- Closes a desk instrument from below, carries its rear sockets and holds it up on a base.
- Datum: the front face plane, 9.5 mm above the bench at its front edge, rising 18° to the rear. y runs up the slope, depth square to it.
- Upper shell: skirt 14 mm deep, 115 mm wide inside at its edge, with an arched rear; inside it runs from y = 2.5 to y = 219 at the sides and y = 231 in the middle. Its four screw bosses end at depth 11.5 mm, at x = ±45, y = 36 and x = ±36, y = 222, for 2.9 mm screws from below.
- Feet, 10 mm across and 1.5 mm high: the front pair on the bench, 13 mm behind the front edge at x = ±45; the rear pair in base dimples 13.5 mm above the bench, 162 mm back at x = ±38.
- Rear sockets at depth 30 mm: 6 mm thread at x = −17, flatted 9.5 mm thread at x = 3, 8 mm thread at x = 28. Plugs push with 12 N.
- Wiped with a damp cloth. 8,000 a year.

The sloping case has to stand on level feet at two heights, so this part is a rim plate with a wedge-shaped pedestal under it. The pedestal is 110 mm wide and cut off level 15 mm above the bench, where the rear feet go. At the nose the plate turns level, 1.5 mm above the bench, for the front feet.

ABS, injection moulded, with 2.5 mm walls throughout. The rim fits inside the skirt with 0.4 mm all round, and the upper shell's bosses land on it. Four 3.4 mm holes pass the screws, all outside the pedestal, so a driver reaches them.

The pedestal's rear wall is tall enough for the sockets and their plugs. Its holes are 6.2, 9.7 and 8.2 mm; the middle one has a flat that keeps the BNC socket from turning when a plug is locked. The three lie in one wall and face the same way, so one side core forms them. The pedestal's walls have 1° of draft.

The model, in CadQuery:

```python
"""Lower shell."""

from math import radians, sqrt, tan
import cadquery as cq

DRAFT = 1
CASE_W, CASE_SIDE, CASE_ARCH, SKIRT = 120, 221.5, 12, 14
SLOPE, NOSE_Z, FOOT_H = 18, 9.5, 1.5
WALL, SHELL_GAP = 2.5, 0.4
PEDESTAL_W, PEDESTAL_END = 110, 213
CASE_SCREWS = [(side * x, y) for x, y in ((45, 36), (36, 222)) for side in (-1, 1)]
SOCKET_DEPTH = 30
PROBE_X = -17
BNC_X = 3
POWER_X = 28
BNC_THREAD = 9.5
BNC_FLAT = 4
BASE_TOP = 14.5
DIMPLE_H = 1
PEDESTAL_Z = BASE_TOP - DIMPLE_H + FOOT_H


def above(height):
    """The space over this height over the bench, in the meter's coordinates."""
    return (
        cq.Workplane("XY")
        .transformed(rotate=(-SLOPE, 0, 0))
        .workplane(offset=height - NOSE_Z)
        .rect(1000, 1000)
        .extrude(500)
    )


def case_block(inset, low, high, floor):
    """The case's outline from low to high, with draft, cut off level at the nose."""
    x, y = CASE_W / 2 - inset, CASE_SIDE - inset
    plan = (
        cq.Sketch()
        .segment((-x, y), (-x, inset))
        .segment((x, inset))
        .segment((x, y))
        .arc((x, y), (0, y + CASE_ARCH), (-x, y))
        .assemble()
        .vertices()
        .fillet(2.5 if inset == 0 else 1.5)
    )
    block = (
        cq.Workplane("XY", origin=(0, 0, low))
        .placeSketch(plan)
        .extrude(high - low, taper=DRAFT)
    )
    return block.intersect(above(floor))


def pedestal(inset):
    margin = 2 * inset * (1 - tan(radians(DRAFT)))
    plan = (
        cq.Sketch()
        .rect(PEDESTAL_W - margin, PEDESTAL_END - margin)
        .vertices()
        .fillet(5 - inset)
    )
    block = (
        cq.Workplane("XY", origin=(0, PEDESTAL_END / 2, inset - SKIRT))
        .placeSketch(plan)
        .extrude(-60, taper=DRAFT)
    )
    return block.intersect(above(PEDESTAL_Z + inset))


screw_holes = (
    cq.Workplane("XY", origin=(0, 0, -SKIRT))
    .pushPoints(CASE_SCREWS)
    .circle(1.7)
    .extrude(WALL)
)

# socket holes
bnc_r, bnc_flat = BNC_THREAD / 2 + 0.1, BNC_FLAT + 0.1
bnc_half = sqrt(bnc_r**2 - bnc_flat**2)
socket_holes = (
    cq.Workplane("XY", origin=(0, PEDESTAL_END, -SKIRT))
    .transformed(rotate=(-DRAFT, 0, 0))
    .transformed(offset=(0, 0, SKIRT - SOCKET_DEPTH), rotate=(-90, 0, 0))
    .moveTo(BNC_X - bnc_half, -bnc_flat)
    .lineTo(BNC_X + bnc_half, -bnc_flat)
    .threePointArc((BNC_X, bnc_r), (BNC_X - bnc_half, -bnc_flat))
    .close()
    .pushPoints([(PROBE_X, 0)])
    .circle(3.1)
    .pushPoints([(POWER_X, 0)])
    .circle(4.1)
    .extrude(2 * WALL, both=True)
)

result = (
    case_block(WALL + SHELL_GAP, -SKIRT, -WALL, FOOT_H)
    .cut(case_block(0, WALL - SKIRT, 0, FOOT_H + WALL))
    .union(pedestal(0))
    .cut(pedestal(WALL))
    .cut(screw_holes)
    .cut(socket_holes)
)
```
